In a camera's pan axis, a servo disc has to drive a yoke through the bore of a thrust bearing. This part joins them.

Heights are from the disc's top face. The disc is 19.2 mm across, with four tapped M3 holes on a 14 mm circle. The yoke's underside is at 9.6; it is 1.5 mm sheet with a 7.7 mm centre hole and four 3.2 mm holes over the disc's. The bearing's upper washer, bore 25, lies from 6.7 to 9.6 and needs centring. The lower one, bore 26, must not be touched, nor the fixed plate at -1.4.

An M3 cap screw stands on the axis, head 5.5 mm across, from 6.6 to 9.6. Under it a spring of 4.6 mm outside diameter presses on the disc and needs guiding. A knock may lift the yoke by 0.6 mm at most. Torque is 2.94 N m. Make 2,000 a year.

Nearly every face here is round and on one axis, so I turn it from 6061-T6 bar: pilot and disc seat in one chucking, because they must run true to each other, then the top in a second. The four 3.2 mm holes are drilled in a jig, and it is anodised black.

The pilot is 24.95 mm, a close fit in the upper washer and 0.5 mm clear of the lower one. A skirt 0.8 mm deep and 19.3 mm inside drops over the disc and stays 0.6 mm above the plate. On top, a 7.5 mm spigot, 1.2 mm high, centres the yoke without standing proud of its sheet.

The bore is 4.8 mm to guide the spring and opens to 6 mm at height 6.0. That step lies 0.6 mm under the screw's head, so it stops the lift.

Torque passes by friction. Four M3 screws at about 1,000 N hold 4 x 1000 x 0.15 x 7 mm = 4.2 N m.

The part in CadQuery (millimetres):

```python
"""Retainer. Stands on the pan disc at z = 0, centres the bearing's upper washer and the yoke, and guides the preload spring."""

from math import cos, radians, sin
import cadquery as cq

SHEET = 1.5
M3_CLOSE = 3.2
M3_HEAD_H = 3
FOOT_H = 2.5
SHORT_POST, LOWER_POST, UPPER_POST = 5, 16, 15
COMPUTER_T, BOARD_T = 1.4, 1.6
PILLAR_L = 35
BEARING_BORE = 25
BEARING_H = 11
BASE_TOP = FOOT_H + SHEET
COMPUTER_Z = BASE_TOP + SHORT_POST
COMPUTER_TOP = COMPUTER_Z + COMPUTER_T
BOARD_Z = COMPUTER_TOP + LOWER_POST
BOARD_TOP = BOARD_Z + BOARD_T
DECK_Z = BOARD_TOP + UPPER_POST
DECK_TOP = DECK_Z + SHEET
PAN_PLATE_Z = DECK_TOP + PILLAR_L
BEARING_Z = PAN_PLATE_Z + SHEET
YOKE_Z = BEARING_Z + BEARING_H
SERVO_FACE = 16
PAN_SERVO_Z = PAN_PLATE_Z - SERVO_FACE
DISC_D = 19.2
DISC_FACE = 18.6  # from the servo's middle
DISC_CIRCLE = 14
DISC_HOLES = [(DISC_CIRCLE / 2 * cos(radians(a)), DISC_CIRCLE / 2 * sin(radians(a))) for a in (45, 135, 225, 315)]
EDGE = 0.3  # lead-in on turned pieces
PAN_FLOAT = 0.3
RETAINER_Z = PAN_SERVO_Z + DISC_FACE + PAN_FLOAT
RETAINER_D = BEARING_BORE - 0.05  # pilot in the bearing's shaft washer
RETAINER_H = YOKE_Z - RETAINER_Z
RETAINER_BORE, RETAINER_SEAT, RETAINER_SKIRT = 4.8, DISC_D + 0.1, 0.8
SPIGOT_HOLE, SPIGOT_PLAY, SPIGOT_H = 7.7, 0.2, 1.2  # centres the yoke
SPIGOT_D = SPIGOT_HOLE - SPIGOT_PLAY
SPRING_FITTED = RETAINER_H - M3_HEAD_H
HEAD_BORE, LIFT = 6, 0.6  # a knock lifts the yoke so far before the bore's step meets the screw's head
STEP_Z = SPRING_FITTED - LIFT


def turned(profile):
    """A round body from its half section, given as radius, z."""
    return cq.Workplane("XZ").polyline(profile).close().revolve(360, (0, 0, 0), (0, 1, 0))


rim, seat, bore, spigot, top = RETAINER_D / 2, RETAINER_SEAT / 2, RETAINER_BORE / 2, SPIGOT_D / 2, RETAINER_H + SPIGOT_H
retainer = (
    turned([(bore, 0), (seat, 0), (seat, EDGE - RETAINER_SKIRT), (seat + EDGE, -RETAINER_SKIRT), (rim - EDGE, -RETAINER_SKIRT), (rim, EDGE - RETAINER_SKIRT),
            (rim, RETAINER_H - 2 * EDGE), (rim - 2 * EDGE, RETAINER_H), (spigot, RETAINER_H), (spigot, top - EDGE), (spigot - EDGE, top), (bore, top)])
    .faces(">Z").workplane(origin=(0, 0, top))
    .hole(HEAD_BORE, top - STEP_Z)
    .pushPoints(DISC_HOLES)
    .hole(M3_CLOSE)
)

result = retainer
```
